Inside a bicycle's hub motor, this piece holds the wound stator on the fixed axle and takes 9.5 N m at the peak. Heights count down from the stator's outer end face. The axle's 18 mm seat runs from 0 to 18 mm and ends at 0 in a 21 mm shoulder; its 5 mm wide key is 12 mm long, centred at 8 mm, and stands 2 mm proud. The stator is 22 mm long, with a 46 mm bore, a recess of 49.4 x 2 mm at the datum and a keyway 3 mm wide and 1.4 mm deep, in line with the axle's key. A turning boss of 30 mm diameter comes up to 18 mm below the datum. A sensor board stands on two M3 studs, 6 mm long, at 17 mm radius, 45° and 135° from the key. It must line up with notches in the stator. The motor reaches 70 °C; ten are needed a year.

Angle matters as much as torque here, because the board's sensors sit in the stator's notches. Both joints are therefore keyed as well as pressed, 0.04 mm tight.

The hub is turned from 6061-T6 bar, which is light and leads the winding's heat to the axle. At the peak the axle's key pushes with 9.5/0.009 = 1,056 N on 2 x 7 mm of straight flank. That is 75 MPa, well below the alloy's yield.

It is 16 mm long and so ends 2 mm clear of the turning boss. A 49 mm flange, 2 mm thick, fills the stator's recess and gives the stack a stop; the hub's own end face stops on the axle's shoulder. The axle's keyway is broached right through. The outer keyseat is a closed pocket, 10 mm long and 1.8 mm deep, so its key can't wander. Two M3 threads, 7 mm deep, take the board's studs.

CAD program (CadQuery, mm):

```python
"""Stator hub. The stator's outer end face, from which the brief counts down, lies at Z = 20; Z points up, out of that face."""

import math
import cadquery as cq

PITCH = {3: 0.5, 4: 0.7, 5: 0.8, 6: 1.0, 8: 1.25}
LEAD = 0.5  # lead-in chamfer
PRESS = 0.04
KEY_W = 5
KEYWAY_OVER = 2.3
STATOR_BORE = 46
STACK_LOW = -2
STACK_L = 22
STATOR_SEAT = 18
STATOR_HUB_LOW = 4
STATOR_KEY_W = 3
STATOR_KEY_L = 10
STATOR_KEY_DEEP = 1.8
STATOR_KEY_Z = 11
HALL_POSTS = (45, 135)
HALL_POST_R = 17
HALL_TAPPED = 7


def polar(radius, angle, z=0):
    a = math.radians(angle)
    return cq.Vector(radius * math.cos(a), radius * math.sin(a), z)


STACK_TOP = STACK_LOW + STACK_L


def turned(profile):
    """A turned piece, revolved about Z from its (radius, height) corners."""
    return cq.Workplane("XZ").polyline(profile).close().revolve(360, (0, 0), (0, 1))


def tapped(d, depth):
    """A blind tapped hole, drilled three pitches deeper."""
    core, drilled = (d - PITCH[d]) / 2, depth + 3 * PITCH[d]
    return turned([(0, 0), (d / 2, 0), (d / 2, -depth), (core, -depth), (core, -drilled), (0, -drilled - 0.6 * core)])


SEAT_R = (STATOR_SEAT - PRESS) / 2
BORE_R = (STATOR_BORE + PRESS) / 2
FLANGE_R = STATOR_BORE / 2 + 1.5

STATOR_HUB = [
    (SEAT_R, STATOR_HUB_LOW),
    (BORE_R - LEAD, STATOR_HUB_LOW),
    (BORE_R, STATOR_HUB_LOW + LEAD),
    (BORE_R, STACK_TOP - 2),
    (FLANGE_R, STACK_TOP - 2),
    (FLANGE_R, STACK_TOP),
    (SEAT_R + LEAD, STACK_TOP),
    (SEAT_R, STACK_TOP - LEAD),
]

keyway = (
    cq.Workplane("XY", origin=(0, 0, STATOR_HUB_LOW))
    .box(STATOR_SEAT / 2 + KEYWAY_OVER, KEY_W, STACK_TOP - STATOR_HUB_LOW, centered=(False, True, False))
)
stator_key = (
    cq.Workplane("YZ", origin=(STATOR_BORE / 2 - STATOR_KEY_DEEP, 0, STATOR_KEY_Z))
    .slot2D(STATOR_KEY_L, STATOR_KEY_W, 90)
    .extrude(STATOR_KEY_W)
)

hub = turned(STATOR_HUB).cut(keyway).cut(stator_key)
for a in HALL_POSTS:
    hub = hub.cut(tapped(3, HALL_TAPPED).translate(polar(HALL_POST_R, a, STACK_TOP)))

result = hub
```
